A robot vacuum cleaner has one push button in its top shell. It is dropped in from inside, and something must keep it there and steer its long stem onto a switch far below.

Take the button's axis and the faces of the shell's two screw bosses as datum. The bosses stand at ±14.5 mm, with 1.7 mm holes 5.6 deep for 2.2 x 6.5 screws. The button is 16 mm across and its flange 19, and at rest the flange's underside lies 1 mm above the datum. The shell's hole leaves 0.2 mm all round the button, up to an edge 4.8 above the datum. The stem is a cross, 6 mm over its ribs at the root, 5.9 at the datum and 5.5 at its end, which lies 23.1 below the datum on a switch plunger 3.5 wide. The switch travels 0.25 mm at 1.6 N, and fingers press off-centre. Keep the last 10 mm above the switch free. Indoor use, 30,000 a year.

The job is to retain and to steer, at a few newtons, so ABS is enough, moulded in one straight pull.

A strip 35 mm long, 6 wide and 2.2 thick spans the two bosses. It lies under the button's flange, which therefore can't fall through when the shell is turned over. The 6.5 mm screws pass 2.2 of plate and bite 4.3 into the bosses.

A sleeve hangs from the middle and makes the guided length 10 mm, since a 2.2 mm plate alone would let the stem tilt. Its bore is 6.6 mm at the top and 6.4 at the bottom, which is draft for the core. That leaves about 0.3 mm all round the stem.

It is the sleeve's length that keeps the stem from binding under an off-centre finger. The button has less room in the shell's hole than the stem has in the sleeve, so it leans on the hole's edge and on the sleeve's foot, 4.8 + 10 = 14.8 mm apart. A push on the button's edge, 8 mm out, presses on each of them with 8/14.8 = 0.54 of its force. At a friction of 0.4 the two hold back 2 x 0.4 x 0.54 = 0.43 of the push, so the stem still slides, but such a push must reach about 1.6 / 0.57 = 2.8 N to work the switch.

The flange would reach the strip only 0.75 mm after the switch has bottomed, so the switch takes a hard push itself.

The part in FreeCAD (millimetres):

```python
"""Button guide. z runs up the button's axis; the datum, the faces of the shell's bosses, lies at z = 67.7."""

import math

import FreeCAD as App
import Part
from FreeCAD import Vector

DRAFT = 1
FINE = 0.6
CLEAR = 2.5
SIDES = (-1, 1)
BUTTON_STEM = 6
BUTTON_SCREW_X = 14.5
Z_GUIDE = 67.7
GUIDE_T = 2.2


def disc(d, centre=(0, 0)):
    return Part.Face(Part.Wire(Part.Circle(Vector(*centre, 0), Vector(0, 0, 1), d / 2).toShape()))


def oval(length, width):
    r = width / 2
    x = length / 2 - r
    return Part.Face(Part.Wire([
        Part.LineSegment(Vector(-x, -r, 0), Vector(x, -r, 0)).toShape(),
        Part.Arc(Vector(x, -r, 0), Vector(x + r, 0, 0), Vector(x, r, 0)).toShape(),
        Part.LineSegment(Vector(x, r, 0), Vector(-x, r, 0)).toShape(),
        Part.Arc(Vector(-x, r, 0), Vector(-x - r, 0, 0), Vector(-x, -r, 0)).toShape(),
    ]))


def drawn(d, z0, z1, draft=DRAFT):
    """Extrudes a disc from z0 to z1, up or down, narrowing by the draft."""
    h = abs(z1 - z0)
    r = d / 2
    return Part.makeCone(r, r - h * math.tan(math.radians(draft)), h, Vector(0, 0, z0), Vector(0, 0, 1 if z1 > z0 else -1))


def plate(face, z0, z1):
    """Extrudes the face straight, for what is thin or must fit."""
    return face.translated(Vector(0, 0, min(z0, z1))).extrude(Vector(0, 0, abs(z1 - z0)))


guide = plate(oval(2 * BUTTON_SCREW_X + 6, 6), Z_GUIDE - GUIDE_T, Z_GUIDE)
guide = guide.fuse(plate(disc(BUTTON_STEM + 3.6), Z_GUIDE - GUIDE_T, Z_GUIDE)).removeSplitter()
guide = guide.fuse(drawn(BUTTON_STEM + 3.6, Z_GUIDE - GUIDE_T, Z_GUIDE - 10)).removeSplitter()
guide = guide.cut(drawn(BUTTON_STEM + 0.6, Z_GUIDE, Z_GUIDE - 10, FINE))
for s in SIDES:
    guide = guide.cut(plate(disc(CLEAR, (s * BUTTON_SCREW_X, 0)), Z_GUIDE - GUIDE_T, Z_GUIDE))

result = guide.removeSplitter()
Part.show(result)
```
